Four AA cells ride on top of our car's circuit board, side by side and lengthwise, and need a tray: 20,000 a year. Cells are IEC R6, at most 14.5 x 50.5 mm and as thin as 13.7, and children change them by hand.

Datum: board surface, middle of the tray, x rearward. A foam tape 2 mm thick holds you, centred at x −5, 25 long and 60 wide; it gives 0.2 mm under load. From x 21.3 to 30.7 resistors lie on the board, 2.3 mm high. You have x −30 to +32, 37 mm either side and 22 mm of height.

Contacts are wire springs and 3 mm eyelets with 6 mm heads, set through your end walls on the cells' axes, 15.7 mm apart. Allow 5 mm of length for them. Spring links cross between neighbouring bays along the walls. Two 1.1 mm leads start at the front of the outer bays and must leave underneath, rearward. Our moulds have two slides at most.

ABS, moulded in one piece, 58.5 x 64 x 15.8 mm, or 17.6 mm high with its feet. Between the 1.5 mm end walls are 55.5 mm: a cell plus 5 for the contacts.

The outer walls curl over the outer cells and leave an opening of 13.5 mm, so even a 13.7 mm cell is caught. Each lip is cut into two free leaves that bend aside. Windows in the floor below them let blades of the mould form the overhang, which saves the two slides for the end walls and their eyelet holes. Three thin dividers are dipped to 10 mm in the middle for fingers, and notched at the ends for the spring links.

The underside is stepped up 0.6 mm from x 19.5 back. At 2.6 mm it clears the resistors, where a flat floor would sit on them. Five feet, 1.8 mm long, meet the board when a thumb has pressed the tape 0.2. Grooves under the dividers, 2.5 mm deep, carry the leads.

The model, in CadQuery:

```python
"""Holder tray. Origin in the middle of its underside, 2 above the board's surface; x rearward, z up."""

import math
import cadquery as cq

SIDES = (-1, 1)  # left, right
DRAFT = 1
FINE_DRAFT = 0.6  # dividers and end walls
FINE_LEAN = math.tan(math.radians(FINE_DRAFT))
PIN_PITCH = 2.54
HOLDER_L, HOLDER_W, HOLDER_H, HOLDER_WALL, END_WALL, END_R = 58.5, 64, 15.8, 1.1, 1.5, 6.5
HOLDER_FLOOR = 1.5
RELIEF_X, RELIEF_H = 19.5, 0.6  # from here back its underside is stepped to clear the row of resistors
CELL_D, BAY_PITCH = 14.5, 15.7
CELL_Z = HOLDER_FLOOR + CELL_D / 2
BAYS = [(k - 1.5) * BAY_PITCH for k in range(4)]
DIVIDERS = [k * BAY_PITCH for k in (-1, 0, 1)]
DIVIDER_T, DIVIDER_H, DIVIDER_DIP, DIP_FLAT, DIP_RAMP = 0.9, 14.4, 10, 13.2, 19.5
CRADLE, GROOVE_W, GROOVE_H = 3, 6.2, 2.5
LEDGE_Y, LEDGE_Z, SKIRT_Z = 29, 3.3, 0.9  # the side walls hang from a ledge
LIP_H, LIP_END, NOTCH_L, NOTCH_Z, SLOT_Z = 13.5, 25, 16.6, 9.5, 7.5
LIP_OPENING = 13.5  # it catches the thinnest R6 cell, 13.7; the thickest bends a leaf 1 aside
LIP_Y = DIVIDERS[-1] + DIVIDER_T / 2 + LIP_OPENING
LEAF_X = (NOTCH_L / 2 - 0.3, LIP_END + 0.3)
FLOOR_HOLE, FLOOR_SINK = 3.2, 4.2
MARK_DEPTH, MARK_LINE, MARK_CELL, MARK_NIB, MARK_SIGN, MARK_SIGN_X = 0.2, 0.6, (23.2, 7), (2, 4.4), 3, 16  # which way each cell lies
EJECTOR_X, EJECTOR_D, DIMPLE_D = 21.3, 4, 5.4
LEAD_WINDOW = (7, 4.6)
LEAD_WINDOW_Y = 18.9
EYELET_D = 3
EYELET_SEAT = 6.5
EYELET_SEAT_DEPTH = 0.5
INNER_X = HOLDER_L / 2 - END_WALL
HOLDER_TAPE = (25, 60, 2)
FEET_X, FOOT_Y, FOOT_SIZE, FOOT_H = (-25, 15), 26, (4, 1.2), HOLDER_TAPE[2] - 0.2  # the tape is pressed 0.2, then the feet take the push on a cell
GATE_FOOT_AT, GATE_FOOT_D = (13.5, BAYS[2]), 2.2  # a fifth foot takes the sprue


def in_line(count, pitch=PIN_PITCH):
    return [(k - (count - 1) / 2) * pitch for k in range(count)]


def both_sides(at):
    return [(at[0], s * at[1]) for s in SIDES]


def holder_section():
    """Across the bays: floor, cradles, dividers and the two curved lips."""
    outer, inner = HOLDER_W / 2, HOLDER_W / 2 - HOLDER_WALL
    under = LEDGE_Z - HOLDER_WALL
    lip_r = outer - BAYS[-1]
    lip_angle = math.asin((LIP_H - CELL_Z) / lip_r)
    lip_mid, lip_top = [
        (BAYS[-1] + lip_r * math.cos(a), CELL_Z + lip_r * math.sin(a)) for a in (lip_angle / 2, lip_angle)
    ]
    section = (
        cq.Workplane("YZ")
        .polyline([
            (0, LIP_H), (0, 0), (LEDGE_Y, 0), (LEDGE_Y + 0.04, under), (inner + 0.06, under),
            (inner + 0.07, SKIRT_Z), (outer - 0.4, SKIRT_Z), (outer - 0.07, SKIRT_Z + 0.5), (outer, CELL_Z),
        ])
        .threePointArc(lip_mid, lip_top)
        .close()
        .extrude(HOLDER_L / 2, both=True)
    )
    cell = cq.Workplane("YZ").center(BAYS[-1], CELL_Z).circle(inner - BAYS[-1]).extrude(HOLDER_L, both=True)
    space = (
        cq.Workplane("YZ")
        .polyline([
            (0, HOLDER_FLOOR), (LEDGE_Y - LEDGE_Z + HOLDER_FLOOR, HOLDER_FLOOR), (LEDGE_Y, LEDGE_Z),
            (inner - 0.06, LEDGE_Z), (inner, CELL_Z), (LIP_Y - 0.05, CELL_Z), (LIP_Y + 0.05, HOLDER_H), (0, HOLDER_H),
        ])
        .close()
        .extrude(HOLDER_L, both=True)
    )
    section = section.cut(cell).cut(space)
    section = section.union(section.mirror("XZ"))

    root = DIVIDER_T / 2 + (DIVIDER_H - HOLDER_FLOOR - CRADLE) * FINE_LEAN
    half = [(root + CRADLE, HOLDER_FLOOR), (root, HOLDER_FLOOR + CRADLE), (DIVIDER_T / 2, DIVIDER_H)]
    divider = (
        cq.Workplane("YZ")
        .polyline([*half, *[(-y, z) for y, z in reversed(half)]])
        .close()
        .extrude(HOLDER_L / 2, both=True)
    )
    for y in DIVIDERS:
        section = section.union(divider.translate((0, y, 0)))
    return section


def cell_mark():
    """A cell's outline between its two signs, plus toward +x."""
    mark = cq.Workplane("XY")
    for inset in (0, MARK_LINE):
        end = (MARK_CELL[0] + MARK_NIB[0]) / 2 - inset
        shoulder = (MARK_CELL[0] - MARK_NIB[0]) / 2 - inset
        side, nib = MARK_CELL[1] / 2 - inset, MARK_NIB[1] / 2 - inset
        mark = mark.polyline([
            (-end, -side), (shoulder, -side), (shoulder, -nib), (end, -nib),
            (end, nib), (shoulder, nib), (shoulder, side), (-end, side),
        ]).close()
    mark = mark.extrude(-MARK_DEPTH)
    signs = (
        cq.Workplane("XY")
        .pushPoints([(s * MARK_SIGN_X, 0) for s in SIDES])
        .rect(MARK_LINE, MARK_SIGN)
        .extrude(-MARK_DEPTH)
    )
    plus = cq.Workplane("XY").center(MARK_SIGN_X, 0).rect(MARK_SIGN, MARK_LINE).extrude(-MARK_DEPTH)
    return mark.union(signs).union(plus)


tray = holder_section()

# finger dip in the dividers
dip = (
    cq.Workplane("XZ")
    .polyline([(-DIP_FLAT, DIVIDER_DIP), (DIP_FLAT, DIVIDER_DIP), (DIP_RAMP, DIVIDER_H), (-DIP_RAMP, DIVIDER_H)])
    .close()
    .extrude(BAYS[-1], both=True)
)
tray = tray.cut(dip)

# each lip is two free leaves
half = [
    (INNER_X, HOLDER_H), (INNER_X, SLOT_Z), (LEAF_X[1], SLOT_Z),
    (LIP_END, LIP_H), (NOTCH_L / 2 + 0.3, LIP_H), (LEAF_X[0], NOTCH_Z),
]
slots = (
    cq.Workplane("XZ", origin=(0, -BAYS[-1], 0))
    .polyline([*half, *[(-x, z) for x, z in reversed(half)]])
    .close()
    .extrude(BAY_PITCH)
)
slots = slots.edges("|Y").filter(lambda e: SLOT_Z + 0.1 < e.Center().z < LIP_H + 0.1).fillet(1.2)
slots = slots.edges("|Y").filter(lambda e: e.Center().z < SLOT_Z + 0.1).fillet(1)
tray = tray.cut(slots).cut(slots.mirror("XZ"))

# a window under each leaf lets the mould form its overhang
inner = HOLDER_W / 2 - HOLDER_WALL
under = LEDGE_Z - HOLDER_WALL
for s in SIDES:
    window = (
        cq.Workplane("YZ", origin=(s * sum(LEAF_X) / 2, 0, 0))
        .polyline([(LEDGE_Y + 0.04, under), (inner + 0.06, under), (inner, CELL_Z), (LEDGE_Y + 0.15, CELL_Z)])
        .close()
        .extrude((LEAF_X[1] - LEAF_X[0]) / 2, both=True)
    )
    tray = tray.cut(window).cut(window.mirror("XZ"))

# ways for the springs' links through the dividers
tray = tray.cut(
    cq.Workplane("XY", origin=(0, 0, DIVIDER_DIP))
    .pushPoints(both_sides((INNER_X, BAY_PITCH)))
    .box(2.4, 2 * CRADLE, HOLDER_H, centered=(True, True, False))
)
tray = tray.cut(
    cq.Workplane("XY", origin=(-INNER_X, 0, HOLDER_FLOOR + CRADLE - 0.5))
    .box(3, 2 * CRADLE, HOLDER_H, centered=(True, True, False))
)

wall = (
    cq.Workplane("XZ")
    .polyline([
        (INNER_X - CELL_Z * FINE_LEAN, 0), (HOLDER_L / 2, 0),
        (HOLDER_L / 2, HOLDER_H), (INNER_X + (HOLDER_H - CELL_Z) * FINE_LEAN, HOLDER_H),
    ])
    .close()
    .extrude(HOLDER_W / 2, both=True)
    .edges("|X and >Z").fillet(END_R)
    .edges("|X and <Z").fillet(1.5)
)
tray = tray.union(wall).union(wall.mirror("YZ"))

# cable grooves under the dividers
groove = (
    cq.Workplane("YZ")
    .polyline([
        (-GROOVE_W / 2, 0), (GROOVE_W / 2, 0),
        (GROOVE_W / 2 - GROOVE_H, GROOVE_H), (GROOVE_H - GROOVE_W / 2, GROOVE_H),
    ])
    .close()
    .extrude(INNER_X - 2, both=True)
)
for y in DIVIDERS:
    tray = tray.cut(groove.translate((0, y, 0)))

tray = tray.cut(
    cq.Workplane("XY", origin=(RELIEF_X, 0, 0)).box(HOLDER_L, HOLDER_W, RELIEF_H, centered=(False, True, False))
)

feet = (
    cq.Workplane("XY")
    .pushPoints([at for x in FEET_X for at in both_sides((x, FOOT_Y))])
    .slot2D(*FOOT_SIZE)
    .extrude(-FOOT_H, taper=DRAFT)
)
gate_foot = cq.Workplane("XY").center(*GATE_FOOT_AT).circle(GATE_FOOT_D / 2).extrude(-FOOT_H, taper=DRAFT)
tray = tray.union(feet).union(gate_foot)

# the leads pass into the grooves here
tray = tray.cut(
    cq.Workplane("XY")
    .pushPoints(both_sides((LEAD_WINDOW[0] / 2 + 0.1 - INNER_X, LEAD_WINDOW_Y)))
    .rect(*LEAD_WINDOW)
    .extrude(HOLDER_FLOOR + CRADLE)
    .edges("|Z")
    .fillet(0.5)
)

tray = (
    tray.copyWorkplane(cq.Workplane("XY", origin=(0, 0, HOLDER_FLOOR)))
    .pushPoints(both_sides((0, BAYS[-1])))
    .cskHole(FLOOR_HOLE, FLOOR_SINK, 90, depth=HOLDER_FLOOR)
)

mark = cell_mark()
for bay, y in enumerate(BAYS):
    tray = tray.cut(mark.rotate((0, 0, 0), (0, 0, 1), 180 * bay).translate((0, y, HOLDER_FLOOR)))
# ejector marks
tray = tray.cut(
    cq.Workplane("XY", origin=(0, 0, HOLDER_FLOOR))
    .pushPoints([(-EJECTOR_X, y + math.copysign(1, y)) for y in BAYS])
    .circle(EJECTOR_D / 2)
    .extrude(-MARK_DEPTH)
)
tray = tray.cut(
    cq.Workplane("XY", origin=(0, BAYS[2], HOLDER_FLOOR)).circle(DIMPLE_D / 2).extrude(-MARK_DEPTH)
)

for s in SIDES:
    end = cq.Plane(origin=(s * HOLDER_L / 2, 0, CELL_Z), xDir=(0, 1, 0), normal=(s, 0, 0))
    tray = (
        tray.copyWorkplane(cq.Workplane(end))
        .pushPoints([(y, 0) for y in BAYS])
        .cboreHole(EYELET_D + 0.1, EYELET_SEAT, EYELET_SEAT_DEPTH, depth=END_WALL + 0.2)
    )

# spare lead holes and a window in the front wall
front = cq.Workplane("YZ", origin=(-HOLDER_L / 2, 0, CELL_Z))
tray = tray.cut(
    front.pushPoints([(BAYS[-1] - 5.2, z) for z in in_line(3, 3.3)]).circle(1).extrude(END_WALL + 0.2)
)
tray = tray.cut(
    cq.Workplane("YZ", origin=(-HOLDER_L / 2, 0, CELL_Z)).rect(2.6, 5).extrude(END_WALL + 0.2)
)

result = tray
```
